This piece carries half of a patient bracket out through a slot in a lifting column; x runs forward from the column's front face, y left from its middle, z up from midway between two guide carriages. The carriages (44 × 77.5 mm) centre on x −82, z ±78, with faces at y −43.3 and M5 threads 32 mm apart in x and 36 in z; the slot is 15 mm wide about y −22, where the bracket's plate bears at x 5, flat from z −82 to 91, with M6 screws at z −60, −14, 32 and 78. A 3.2 mm slot blind has its rear face at x −5.6 and M3 screws at y −22, z ±115, and a 10 mm lift pin crosses at x −31, z −105, beside a 25 mm rod on y 0; the load is 675 N at x 583, and 10 are needed a year.

The carriages sit far out and the slot is narrow, so the section is an L: a 27.3 mm thick rear for the carriages, and a 12 mm web that passes the slot with 1.5 mm on each side. It is milled from 6061 plate, then on its front edge.

The load's moment at the bracket is 675 × 578 = 390 N·m. The web's nose is 220 mm high, so it sees only 390,000/96,800 = 4 MPa. The screws matter more: tilting about the plate's lower edge, the top M6 pulls about 1.4 kN, and each bites 15 mm into the 17 mm of thread in the edge.

Eight M5 screws go in from the inner face. Counterbores 7.3 mm deep leave 20 mm under their heads. Shoulders 10 mm high, above and below the nose, take the blind's screws. The inner face stands at y −16, which clears the rod by 3.5 mm. Between the carriages a notch 84 mm high is open to the rear.

CAD program (CadQuery, mm):

```python
"""Right tongue."""

import cadquery as cq

SIDES = (-1, 1)
PITCH = {2.5: 0.45, 3: 0.5, 4: 0.7, 5: 0.8, 6: 1, 8: 1.25, 10: 1.5, 12: 1.75}
TAP_DRILL = {2.5: 2.05, 3: 2.5, 4: 3.3, 5: 4.2, 6: 5, 8: 6.8, 10: 8.5, 12: 10.2}
CLEARANCE = {2.5: 2.9, 3: 3.4, 4: 4.5, 5: 5.5, 6: 6.6, 8: 9, 10: 10.5, 12: 13}
COUNTERBORE = {3: 6.1, 4: 7.6, 5: 9.2, 6: 11, 8: 14}
COLUMN_W = 170
SIDE_T = 12.7
SLOT_Y = 22
LIFT_X = -31
LIFT_PIN_Z = 1025
EYE_D = 10.2
RAIL_X = -82
RAIL_SEAT = 1
RAIL_Y = COLUMN_W / 2 - SIDE_T + RAIL_SEAT
BLOCK_W = 44
BLOCK_H = 30
BLOCK_SPAN = 156
BLOCK_HOLES = [(a * 18, b * 16) for a in SIDES for b in SIDES]
TONGUE_Z, TONGUE_H, TONGUE_T, TONGUE_SINK = 1130, 240, 12, 7.3
TONGUE_IN = SLOT_Y - TONGUE_T / 2
TONGUE_OUT = RAIL_Y - BLOCK_H
TRAY_ROWS = (1070, 1116, 1162, 1208)
BLIND_X = -5.6
SHOULDER_H = 10
TRAY_X = 5


def slab(x0, x1, y0, y1, height):
    return cq.Workplane(origin=(x0, y0, 0)).box(x1 - x0, y1 - y0, height, centered=(False, False, True))


def tapped(part, x, rows, d, depth):
    """Blind threads, drilled two pitches deeper."""
    points = [(0, z) for z in rows]
    mouths = cq.Workplane("YZ", origin=(x, -SLOT_Y, 0))
    return (
        part.copyWorkplane(mouths)
        .pushPoints(points)
        .hole(d, depth)
        .copyWorkplane(mouths)
        .pushPoints(points)
        .hole(TAP_DRILL[d], depth + 2 * PITCH[d])
    )


rear, inner, outer = RAIL_X - BLOCK_W / 2, -TONGUE_IN, -TONGUE_OUT

tongue = (
    slab(rear, BLIND_X, inner - TONGUE_T, inner, TONGUE_H)
    .union(slab(rear, TRAY_X, inner - TONGUE_T, inner, TONGUE_H - 2 * SHOULDER_H))
    .union(slab(rear, rear + BLOCK_W, outer, inner, TONGUE_H))
    .cut(slab(rear - 20, LIFT_X - 10, outer, inner, 84).edges("|Y").fillet(12))
)

tongue = (
    tongue.copyWorkplane(cq.Workplane("ZX", origin=(RAIL_X, inner, 0)))
    .pushPoints([(k * BLOCK_SPAN / 2 + along, across) for k in SIDES for along, across in BLOCK_HOLES])
    .cboreHole(CLEARANCE[5], COUNTERBORE[5], TONGUE_SINK)
    .copyWorkplane(cq.Workplane("ZX", origin=(LIFT_X, inner, LIFT_PIN_Z - TONGUE_Z)))
    .hole(EYE_D, TONGUE_T)
)

tongue = tapped(tongue, TRAY_X, [z - TONGUE_Z for z in TRAY_ROWS], 6, 17)
tongue = tapped(tongue, BLIND_X, [k * (TONGUE_H - SHOULDER_H) / 2 for k in SIDES], 3, 6)

result = tongue
```
